- One of the two cheeks that hold an arm's pivot pin on a dredging robot. This is the cheek nearer the robot's middle.
- Datum: the pin's axis.
- Pin: 25 mm, standing still while the arm swings 35 degrees on it. This cheek must keep it from turning.
- Arm hub: 60 mm across and 34 long, beside the cheek with 1 mm of play. The other cheek stands beyond it, 36 mm away face to face.
- Support: an upright steel wall 51 mm behind the axis, free for welding from 41 below the axis to 32 above.
- Hull sheet: across the pin's axis, 10 mm from the cheek's face on the side away from the hub.
- Load if the lift jams: 8.2 kN forward and 3 kN down on this cheek.
- Under water, in sand; 80 a year, two per robot.

With 8.7 kN on a 25 mm pin, a plain plate is enough. I take 12 mm S235, laser cut, which gives a bearing pressure of 8,700 / (25 × 12) = 29 MPa.

The eye has a 32 mm radius, and the plate runs back from it to a root 66 mm high for the weld. The downward 3 kN on the 51 mm lever bends that root by 18 MPa. The forward 8.2 kN adds 8,200 / (66 × 12) = 10 MPa of pull and, as it acts 5 mm above the root's middle, 5 MPa of bending. Together that is only 33 MPa, at the root's top.

An M6 thread comes down from the top to the pin, for a grub screw that stops it turning. The thread weakens the upper side of the eye. The section left is 19.5 × 6 + 19.5 × 12 = 351 mm2, which sees 25 MPa.

Welding pulls the two cheeks out of line. The pin hole is therefore drilled and reamed afterwards, in a jig. The drill's point may run 9 mm past the plate, which leaves 1 mm to the hull sheet, so the jig needs a depth stop.

The part in build123d (millimetres):

```python
"""Inner pivot lug. x runs to the rear and z up; the pin's axis lies at x = 20, z = 310, and y = 0 is the middle of the plate's thickness."""

from build123d import *

X, Y, Z = Vector(1, 0, 0), Vector(0, 1, 0), Vector(0, 0, 1)
PITCH = {3: 0.5, 4: 0.7, 5: 0.8, 6: 1, 8: 1.25, 10: 1.5, 12: 1.75, 16: 2}  # ISO coarse threads


def hole(at, along, d, depth, **more):
    """A drilled hole; more: tap, pitch, tap_depth, ream, countersink, flat (its bottom)."""
    return dict(at=Vector(at), along=Vector(along), d=d, depth=depth, **more)


def tapped(at, along, size, length, through=False):
    """A thread of that length, metric (its size) or fine (diameter, pitch), and the core hole under it."""
    d, pitch = size if isinstance(size, tuple) else (size, PITCH[size])
    core, deep = round((d - pitch) * 20) / 20, length + 2 * pitch * through
    return hole(at, along, core, round(deep + 1.6 * pitch + 0.3 * core, 1), tap=d, pitch=pitch, tap_depth=deep)


HOUSING_END_T = 5
HOUSING_LOW = 269
HOUSING_CREASE = 342
HOUSING_MID = 423
HOUSING_HALF = 347
HOUSING_FRONT = HOUSING_MID - HOUSING_HALF - HOUSING_END_T
PIVOT, PIVOT_PIN = (20, 310), 25
LUG_T = 12
LUG_R = 32
PIVOT_LUG_HOLES = [hole((PIVOT[0], LUG_T / 2, PIVOT[1]), -Y, PIVOT_PIN - 0.4, LUG_T + 9, ream=PIVOT_PIN)]
INNER_LUG_HOLES = PIVOT_LUG_HOLES + [tapped((PIVOT[0], 0, PIVOT[1] + LUG_R), -Z, 6, LUG_R - PIVOT_PIN / 2, True)]  # a grub screw keeps the pin from turning


def on(at, axis=Z, x=None):
    """A place with its z along axis."""
    return Location(Plane(Vector(at), x_dir=x or (Z if abs(Vector(axis).normalized().X) > 0.9 else X), z_dir=axis))


def outline(points, radius=0):
    with BuildSketch() as sketch:
        area = sum(a[0] * b[1] - a[1] * b[0] for a, b in zip(points, [*points[1:], points[0]]))
        Polygon(*(points if area > 0 else points[::-1]), align=None)
        if radius:
            fillet(sketch.vertices(), radius)
    return sketch.sketch


def spun(section):
    """A section (r, z) revolved about z."""
    with BuildPart() as body:
        with BuildSketch(Plane.XZ):
            add(outline(section))
        revolve(axis=Axis.Z)
    return body.part


def bores(holes):
    """What the drills, reamers, countersinks and taps take away."""
    cutters = []
    for h in holes:
        r = h.get("ream", h["d"]) / 2
        section = [(0, -h["depth"]), (r, (0 if "flat" in h else 0.6 * r) - h["depth"])]
        if "tap" in h:
            end = min(h["tap_depth"], h["depth"] - 0.6 * r - 0.01)
            section += [(r, -end), (h["tap"] / 2, -end)]
            r = h["tap"] / 2
        if "countersink" in h:
            section += [(r, r - h["countersink"] / 2)]
            r = h["countersink"] / 2
        cutters.append(spun(section + [(r, 0), (0, 0)]).solid().moved(on(h["at"], -h["along"])))
    return cutters


def drill(holes):
    for cutter in bores(holes):
        add(cutter, mode=Mode.SUBTRACT)


def lug(eye, radius, root_x, root_z, thick, holes):
    with BuildPart() as part:
        with BuildSketch(Plane.XZ):
            with BuildLine():
                way = 1 if root_x > eye[0] else -1
                rim = ThreePointArc((eye[0], eye[1] + radius), (eye[0] - way * radius, eye[1]), (eye[0], eye[1] - radius))
                Polyline(rim @ 1, (root_x, root_z[0]), (root_x, root_z[1]), rim @ 0)
            make_face()
        extrude(amount=thick / 2, both=True)
        drill(holes)
    return part.part


holes = INNER_LUG_HOLES

result = lug(PIVOT, LUG_R, HOUSING_FRONT, (HOUSING_LOW + 3, HOUSING_CREASE - 4), LUG_T, holes)
```
